We need the fixed lower half of a pedestal fan's telescopic pole, 200,000 a year. Heights are from the top face of the base flange.

The flange has a round spigot, 36.2 mm across and 3 mm high, that centres the pole; the joint there is permanent. The pole's top rim is at 391.5 mm. A plastic bushing drops into it with a 36.3 mm sleeve. The bushing has a sprung barb of 3.7 mm diameter, 16 mm below the rim, and two keys at right angles to the barb, 5.5 mm wide and 5.6 mm deep, which take the torque of a hand-tightened collar. A guide of 36.0 mm diameter slides up and down inside. A base cover with a 38.8 mm hole is slipped over the pole from above.

A sideways push that tips the fan puts 10.6 N·m on the foot of the pole. It stands in view in a living room.

The sleeve and guide call for a bore just over 36.3 mm, and the base cover for less than 38.8 mm outside. Welded S235 tube of 38 × 0.8 mm gives a 36.4 mm bore and fits both, provided that it is ordered with the inner weld bead removed: the sleeve has only 0.05 mm of play a side and the guide 0.2 mm, so a bead left standing would foul them. Its section modulus is about 850 mm³, so 10.6 N·m causes only 12 MPa at the foot.

It is sawn to 391.5 mm with a square lower end, which slips over the spigot and is welded to the flange all round. Powder coating comes after that, so the weld is covered too. A plug, 25 mm deep in the top of the bore, keeps the powder out there, as a layer of 0.06 mm would use up the sleeve's play.

At the top, one 4.2 mm hole in one wall, 16 mm down, takes the barb. Two slots, 6 mm wide and 6 mm deep, lie opposite each other at right angles to it. They are open at the rim, so the keys drop in from above, and one press stroke can notch both.

The model, in FreeCAD:

```python
"""Outer tube."""

import FreeCAD as App
import Part
from FreeCAD import Vector

BAR_TOP = 40
FLANGE_T = 2.5
OUTER_D, OUTER_WALL, OUTER_TOP = 38, 0.8, 434
CATCH_HOLE = 4.2
CATCH_AT = 16
KEY_SLOT = 6  # width and depth of the slots that key the bushing to its tube

OUTER_L = OUTER_TOP - BAR_TOP - FLANGE_T

tube = Part.makeCylinder(OUTER_D / 2, OUTER_L).cut(
    Part.makeCylinder(OUTER_D / 2 - OUTER_WALL, OUTER_L)
)

# The catch hole is cut toward +y, through one wall only
catch_hole = Part.makeCylinder(
    CATCH_HOLE / 2, OUTER_D, Vector(0, 0, OUTER_L - CATCH_AT), Vector(0, 1, 0)
)

key_slots = Part.makeBox(
    2 * OUTER_D, KEY_SLOT, KEY_SLOT, Vector(-OUTER_D, -KEY_SLOT / 2, OUTER_L - KEY_SLOT)
)

result = tube.cut(catch_hole).cut(key_slots)
Part.show(result)
```
